This catch keeps a mould's lock rod from running back until the setter releases it by hand. Positions are from its pivot, seen from the mould's end: x to the right, y up.
- Pivot: a 5.97 mm shoulder, 10 mm long, standing on a plate's end face.
- Ratchet wheel on the rod: centre at x 9, y 17. Its teeth lie between radii of 8 and 9.9 mm, and 0.5 to 9.5 mm off the plate. At rest a radial flank faces down at y 17, left of the wheel's centre.
- Holding torque: 5 N m on the wheel, anticlockwise.
- A 7 mm coil spring pushes left with 6 N at y −10.5, its axis 5 mm off the plate; its end is at x 1.5.
- A 3 mm stop pin at x 7.6, y −16.9 limits the release.
- Room: 21 mm to the right, 27 mm down.
- Up to 120 °C, with vibration at every shot. 40 a year.

At 5 N m the wheel pushes down with 5 / 0.009 = 556 N, centred 9 mm from its axis. That line runs straight through the pivot, so a centred load doesn't try to throw the pawl out. If the tooth bears only on its outer edge, 505 N acts 0.9 mm outside the pivot and pushes the pawl out with 455 N mm, which the light spring can't hold with its 6 × 10.5 = 63 N mm. But the tip is only 0.05 mm below the flank, so after 0.05 / 9 = 0.0056 rad, or 0.3°, the two lie flat on each other. To turn further out, the pawl would have to lift the wheel with the tip's inner corner. That is still 0.9 − 17 × 0.0056 = 0.8 mm inside the pivot, where 5 / 0.0082 = 610 N pushes the pawl back in with 488 N mm. So it stays in without counting on friction, which vibration can undo.

The tip is a flat face that reaches 1.8 mm under the flank. Behind it the arm narrows to 4 mm and lies 2.1 mm off the line of force, which gives about 14 + 44 = 58 N/mm². Round the 6 mm pivot hole the pawl is 12 mm wide, leaving 3 mm each side.

A thickness of 9.8 mm covers the 9 mm teeth and leaves 0.2 mm on the pivot's shoulder. The tail has a shallow seat for the spring and, further out at 17.5 mm, an M4 thread for a knob. It meets the stop pin after 10°, when the tip clears the teeth by about 1 mm.

The outline is wire-cut straight through hardened 42CrMo4, which resists wear at the tip and needs no die for 40 a year.

The part in build123d (millimetres):

```python
"""Pawl, drawn upside down: half a turn about the pivot from the brief's view, so the tip is at -y.

The origin is on the pivot's axis, in the face next to the plate.
"""

from collections import namedtuple
from math import radians, tan
from build123d import *

FRONT = (0, 0, 1)
TOP = (0, 1, 0)
BOTTOM = (0, -1, 0)
FAR = (1, 0, 0)
NEAR = (-1, 0, 0)
THREADS = {"M4": (4, 0.7, 3.3), "M5": (5, 0.8, 4.2), "M6": (6, 1, 5), "M8": (8, 1.25, 6.8), "M8x1": (8, 1, 7),
           "M10": (10, 1.5, 8.5), "M12": (12, 1.75, 10.2), "M16": (16, 2, 14), "M20x1.5": (20, 1.5, 18.5),
           "M30x1.5": (30, 1.5, 28.5), "R1/8": (9.73, 0.907, 8.8), "R1/4": (13.16, 1.337, 11.8), "R3/8": (16.66, 1.337, 15)}
Holes = namedtuple("Holes", "name side places d depth thread tapped cbore csink flat reamed",
                   defaults=(None, 0, None, 0, False, False))


def level(points, z):
    return [(u, v, z) for u, v in points]


PAWL_T = 9.8
PAWL_ARM = 10.5
KNOB_AT = (1.5, 17.5)
PAWL = [(-0.9, -16.95), (3, -16.95), (6, -2), (6, 21), (-3, 21), (-3, 6), (-6, 2), (-6, -2), (0.2, -11)]
PAWL_HOLES = [Holes("pivot", FRONT, [(0, 0, PAWL_T)], 6, PAWL_T, reamed=True),
              Holes("knob", FRONT, level([KNOB_AT], PAWL_T), THREADS["M4"][2], PAWL_T, "M4", PAWL_T + 1.5),
              Holes("spring seat", NEAR, [(-3, PAWL_ARM, PAWL_T / 2)], 7.5, 1.5, flat=True)]
DOWN = (Align.CENTER, Align.CENTER, Align.MAX)


def facing(point, side):
    """A place whose z points to that side and whose y points up, where it can."""
    across = FAR if side in (TOP, BOTTOM) else Vector(TOP).cross(Vector(side))
    return Plane(point, across, side).location


def drill(rows):
    """Cuts holes into the piece that is being built."""
    for hole in rows:
        with Locations(*[facing(point, hole.side) for point in hole.places]):
            Cylinder(hole.d / 2, hole.depth, align=DOWN, mode=Mode.SUBTRACT)
            if not hole.flat:
                with Locations((0, 0, -hole.depth)):
                    Cone(0, hole.d / 2, hole.d / 2 * tan(radians(20)), align=DOWN, mode=Mode.SUBTRACT)
            if hole.thread:
                Cylinder(THREADS[hole.thread][0] / 2, hole.tapped, align=DOWN, mode=Mode.SUBTRACT)
            if hole.cbore:
                Cylinder(hole.cbore[0] / 2, hole.cbore[1], align=DOWN, mode=Mode.SUBTRACT)
            if hole.csink:
                Cone(0, hole.csink / 2, hole.csink / 2, align=DOWN, mode=Mode.SUBTRACT)


with BuildPart() as pawl:
    with BuildSketch() as outline:
        Polygon(*PAWL, align=None)
        fillet(outline.vertices().sort_by(Axis.Y)[2:], 2)
    extrude(amount=PAWL_T)
    drill(PAWL_HOLES)

result = pawl.part
```
